A card-handling robot hand carries a suction stem beside its gripper, and something must hold that stem at the right place. From the centre of the tool face, x points outward. A block offers a flat face at y −28 with two M4 threads, at x 18, z 0 and x 25.7, z −9.2.

The stem must point along x at y −43, z −47.5. It has an M8 thread, and its collar rests on a surface at x 66. Fitters need to set it up to 3 mm further out along the line of the two threads. Suction and the stem's spring load it with no more than about 10 N. Make 400 a year, for dry indoor use.

The block's face and the stem's seat stand at right angles, so one strip with one bend joins them. I laser-cut it from 4 mm S355, bend it with a 4 mm inner radius and zinc-plate it.

The flat part lies on the block and runs down at 50° toward the stem. A slot 4.5 mm wide, with 53 mm between its end centres, takes both M4 screws. It starts 3 mm behind the first screw, which gives the outward adjustment, and two screws in one slot guide the link as it slides. Their 0.5 mm of play over 12 mm still lets it turn about 2.4° each way, so the fitter squares the stem to the tool face before tightening them.

The bent tab is 19 mm wide and has its outer face at x 66. An 8.4 mm hole takes the stem's M8 thread, and a nut behind clamps it. That hole is drilled after bending, so the bend's error doesn't move the stem in y or z. It can still shift the seat along x and tilt the stem, by 1 mm at 57 mm from the seat for each degree, so I check the bend with a square before drilling.

The model, in OpenSCAD:

```openscad
// Stem link.

$fn = 96;
eps = 0.01;

CLEARANCE_4 = 4.5;
CLEARANCE_8 = 8.4;

BLOCK_Y = [-28, -18];
LINK = 4;
LINK_PIVOT = [18, 0];
LINK_ANGLE = -50;
LINK_SLOT = [-3, 50];
TAB_FACE = 62;
TAB_END = -51;
TAB_Z = [-57, -38];
STEM_SPOT = [-43, -47.5];

LINK_OUTLINE = [
    [LINK_PIVOT[0], LINK_PIVOT[1], 9],
    [TAB_FACE - 9, TAB_Z[0] + 4, 4],
    [TAB_FACE + 30, TAB_Z[0] + 4, 4],
    [TAB_FACE + 30, TAB_Z[1] - 4, 4],
    [TAB_FACE - LINK, TAB_Z[1] + 3, -3]
];

y = BLOCK_Y[0];
x = TAB_FACE - LINK;

function turn(angle) = ((angle % 360) + 360) % 360;

function arc(centre, r, first, last) =
    let (steps = max(1, ceil(abs(last - first) / 360 * $fn)))
    [for (i = [0 : steps])
        let (t = first + (last - first) * i / steps)
        centre + r * [cos(t), sin(t)]];

// A string drawn anticlockwise round circles [u, v, r], r < 0 in a hollow.
function wraps(circles) =
    let (
        n = len(circles),
        ways = [for (k = [0 : n - 1])
            let (a = circles[k], b = circles[(k + 1) % n], d = [b[0] - a[0], b[1] - a[1]])
            atan2(d[1], d[0]) - acos((a[2] - b[2]) / norm(d))]
    )
    [for (k = [0 : n - 1])
        let (
            c = circles[k],
            first = ways[(k + n - 1) % n],
            sweep = c[2] > 0 ? turn(ways[k] - first) : -turn(first - ways[k])
        )
        each arc([c[0], c[1]], c[2], first, first + sweep)];

function along_link(distance) =
    LINK_PIVOT + distance * [cos(LINK_ANGLE), sin(LINK_ANGLE)];

module link_profile() {
    difference() {
        polygon(wraps(LINK_OUTLINE));
        translate([x, -100])
            square([100, 200]);
        hull()
            for (distance = LINK_SLOT)
                translate(along_link(distance))
                    circle(d = CLEARANCE_4);
    }
}

module tab_profile() {
    bend = [x, y - 2 * LINK];
    polygon(concat(
        [[x - eps, y]],
        arc(bend, 2 * LINK, 90, 0),
        [[x + 2 * LINK, TAB_END], [x + LINK, TAB_END]],
        arc(bend, LINK, 0, 90),
        [[x - eps, y - LINK]]
    ));
}

module stem_hole() {
    translate([TAB_FACE - eps, STEM_SPOT[0], STEM_SPOT[1]])
        rotate([0, 90, 0])
            cylinder(d = CLEARANCE_8, h = LINK + 2 * eps);
}

difference() {
    union() {
        translate([0, y, 0])
            rotate([90, 0, 0])
                linear_extrude(LINK)
                    link_profile();
        translate([0, 0, TAB_Z[0]])
            linear_extrude(TAB_Z[1] - TAB_Z[0])
                tab_profile();
    }
    stem_hole();
}
```
